On the neutral bushing an M12 stem pulls a porcelain cap down onto a porcelain body. Between them a rubber seal, 24 mm outside and 4 mm thick, grips the stem. Left alone, the nut would crush it. Your part surrounds the seal, stops the squeeze at 3.2 mm and passes the rest of the nut's force, up to 5 kN, on to the body. The body's top face is 42 mm across. The cap's lower face is flat to 38 mm and rounded beyond that. Glazed porcelain mustn't touch metal here. The joint stands outdoors and gets warm from the stem. One bushing a transformer, 600 transformers a year.

This is a spacer whose thickness matters and whose outline hardly does, so I mill it from 3.2 mm sheet. G10 glass-epoxy is hard enough to stop the squeeze, yet softer than the glaze, and it hardly takes up water. Vulcanised fibre could be punched, but outdoors it doesn't hold its thickness: rain reaches the ring's rim, and wet fibre can swell by a tenth. That would take about 0.3 mm from the seal's 0.8 mm of squeeze, until the warm stem dried the ring and it shrank again.

The bore is 29 mm. A seal pressed from 4 to 3.2 mm keeps its volume and spreads to about 26 mm, so it never jams against the ring. The outside is 39 mm, which stays 1.5 mm inside the edge of the body.

The cap touches the ring between 29 and 38 mm, an area of 474 mm². Even if the seal carried nothing, 5 kN would give 10.5 MPa, which G10 bears easily.

CAD program (CadQuery, mm):

```python
"""Neutral stop ring, of G10 sheet, which keeps its thickness when wet."""

import cadquery as cq

SQUEEZED = {2: 1.6, 3: 2.4, 4: 3.2, 5: 4, 8: 6, 10: 8}
LV_SEAL = 4
NEUTRAL = dict(stem=12, pitch=1.75, hole=28, shed=37, waist=19, cap=21, rim=37, top=55, cap_top=80, stem_top=131, gasket=50, flats=27)
STEM_SEAL_W = 6
STOP_RING_GAP = 2.5


def ring(outer, bore, height):
    """A washer, disc, rod or tube standing on z = 0."""
    part = cq.Workplane("XY").circle(outer / 2)
    if bore:
        part = part.circle(bore / 2)
    return part.extrude(height)


size = NEUTRAL

result = ring(2 * size["cap"] - 3, size["stem"] + 2 * (STEM_SEAL_W + STOP_RING_GAP), SQUEEZED[LV_SEAL])
```
